A gearbox with its servo motor must be held in line behind a spindle's bearing housing, with the coupling between them.

Datum: the housing's rear flange face; z runs rearward, in mm.

- Housing: 120 across, four M6 threads on a 106 circle. Its spigot is 91.95 across and 2.6 high.
- Rear bearing: outer ring 75 across, ending at z 3. It must be clamped there.
- Lock nut: 65 across, up to z 17.
- Coupling: 55 across, z 23 to 92. Its rear set screw, at z 79, is tightened after the gearbox is in place.
- Gearbox: face at z 103, pilot 50 × 7, four M5 screws on a 70 circle.
- Torque: up to 45 N m. Gearbox and motor weigh 3 kg and overhang 234.
- Room: 95 round the axis.
- In air, at room temperature.
- 60 a year.

The lantern is a stepped tube, since everything it joins is round and must share an axis. It is turned from 6061 bar. The load allows aluminium: 45 N m twists the 90 mm tube with about 0.5 MPa where its bore is 69 mm, and with a few times that round the side hole.

At the front, a recess 92 mm across and 2.8 mm deep fits over the housing's spigot. Its floor meets the bearing's outer ring at z 3 and clamps it. A recess just as deep as the ring stands out, 3 mm, would not surely do so: a ball bearing of this size may be up to 0.12 mm narrower than nominal, which would leave the ring loose by as much. At 2.8 mm the floor lands on the ring first, and the flange stands 0.08 to 0.2 mm off the housing. The recess's depth is held to 0.03 mm either way, and the housing's designer is asked to hold the depth of the ring's seat as closely, so at least 0.02 mm of that gap is left. The 2.6 mm spigot still ends short of the floor. The four M6 screws are tightened crosswise to 7 N m, which keeps the lantern square. They press on the ring with about 23 kN, and at a friction of 0.15 this holds some 120 N m against the 45. The bore there is 69 mm, which leaves a 3 mm land on the ring and passes the lock nut with 2 mm all round. Behind it, 59 mm clears the coupling by the same 2 mm. The last 8 mm are bored to 50 mm for the gearbox's pilot.

The front flange is 120 mm across and 11.8 mm thick. Behind it the tube drops to 90 mm, so the M6 heads clear it by 3 mm. The rear face has four M5 threads.

A 24 mm hole right through the tube at z 79 lets a key reach the coupling's set screw. The piece is left bare.

CAD program (CadQuery, mm):

```python
"""Motor lantern. The housing's rear flange face, z 0 in the brief, lies at z 177 here."""

import math
import cadquery as cq


def circle(across, count, start=0):
    turns = [math.radians(start + 360 * k / count) for k in range(count)]
    return [(across / 2 * math.cos(a), across / 2 * math.sin(a)) for a in turns]


CLEAR = {3: 3.4, 4: 4.5, 5: 5.5, 6: 6.6, 8: 9, 10: 11, 12: 13.5}  # clearance holes
HOUSING_D = 120
HOUSING_L = 180
LANTERN_BOLTS = circle(106, 4, 45)
SERVO_BOLTS = circle(70, 4, 45)
HOUSING_BORE = 69
LANTERN_WINDOW = (24, 256)
RING_OUT = 3  # how far a bearing ring of full width stands out of the housing's flange face
LANTERN_RECESS = (92, 2.8)  # shallower than that, so that its floor clamps the narrowest ring too
LANTERN_Z = HOUSING_L - RING_OUT  # the housing's flange face
COUPLING_Z = 200
GEARBOX_Z = 280


def half_section(outside, inside):
    """Half the section of a turned piece, from steps (diameter, from, to) that rise along z."""
    outer = [(d / 2, z) for d, *ends in outside for z in ends]
    inner = [(d / 2, z) for d, *ends in inside for z in ends]
    return cq.Workplane("XZ").polyline(outer + inner[::-1]).close()


def drill(points, z, d, depth):
    """Holes down from height z."""
    return cq.Workplane("XY", origin=(0, 0, z)).pushPoints(points).circle(d / 2).extrude(-depth)


start = HOUSING_L - LANTERN_RECESS[1]  # the front face stands off the housing
lantern = half_section(
    [(HOUSING_D, start, LANTERN_Z + 12), (90, LANTERN_Z + 12, GEARBOX_Z)],
    [
        (LANTERN_RECESS[0], start, HOUSING_L),
        (HOUSING_BORE, HOUSING_L, COUPLING_Z),
        (59, COUPLING_Z, GEARBOX_Z - 8),
        (50, GEARBOX_Z - 8, GEARBOX_Z),
    ],
).revolve(360, (0, 0, 0), (0, 1, 0))
lantern = lantern.cut(drill(LANTERN_BOLTS, LANTERN_Z + 12, CLEAR[6], 12))
lantern = lantern.cut(drill(SERVO_BOLTS, GEARBOX_Z, 5, 14))

# reaches the coupling's set screw
window = (
    cq.Workplane("YZ", origin=(0, 0, LANTERN_WINDOW[1]))
    .circle(LANTERN_WINDOW[0] / 2)
    .extrude(HOUSING_D / 2, both=True)
)
lantern = lantern.cut(window)

result = lantern
```
